At the low end of a driverless vehicle an emergency stop button faces outward under the frame's end tube, and needs something to sit in. The steel tube is 60.3 mm across and runs level. Measured from its axis, the button's middle lies 56 mm lower, and the face that it bears on 4 mm toward the vehicle. The button is a standard 22 mm panel device with a locating key on top, a 40 mm head and a 27 mm nut behind. A safety scanner looks along under it, so nothing may hang more than 27 mm below the button's middle. Expect a hard push of 250 N by hand or foot. Two go on each vehicle, 80 a year.

A flat plate hung from the tube is enough, so this is a laser-cut tab of 4 mm S235, welded along its top edge. At 80 a year there is no case for anything formed.

The top edge lies 26.1 mm above the button's middle, where the plate's front face meets the tube's underside. The tab is 50 mm tall and so ends 23.9 mm below the middle, 3 mm clear of the scanner's limit. Its width of 56 mm leaves 8 mm beside the button's head. A push of 250 N bends the welded edge with 6.5 Nm, or 44 MPa.

The hole is 22.5 mm with a 3.2 mm notch at the top, which takes the key and keeps the button from turning. The lower corners have a 10 mm radius, since people walk past them.

CAD program (build123d, mm):

```python
"""Stop tab. Welded under the end tube. The origin is the button's middle on the outer face, x is down."""

import math
from build123d import *

TUBE_D = 60.3
RIM_X0 = 30
RIM_Z = 278
DECK_T = 4
STOP_TAB = (56, 50)
STOP_X = 34
STOP_Z = 222
PANEL_HOLE, PANEL_NOTCH = 22.5, (3.2, 24.1)  # IEC 60947-5-1 mounting hole with its key notch

width, height = STOP_TAB
with BuildPart() as tab:
    with BuildSketch() as outline:
        with Locations((STOP_Z - RIM_Z + math.sqrt(TUBE_D ** 2 / 4 - (STOP_X - RIM_X0) ** 2), 0)):
            Rectangle(height, width, align=(Align.MIN, Align.CENTER))
        fillet(outline.vertices().group_by(Axis.X)[-1], 10)
        Circle(PANEL_HOLE / 2, mode=Mode.SUBTRACT)
        Rectangle(PANEL_NOTCH[1] - PANEL_HOLE / 2, PANEL_NOTCH[0], align=(Align.MAX, Align.CENTER), mode=Mode.SUBTRACT)
    extrude(amount=-DECK_T)

result = tab.part
```
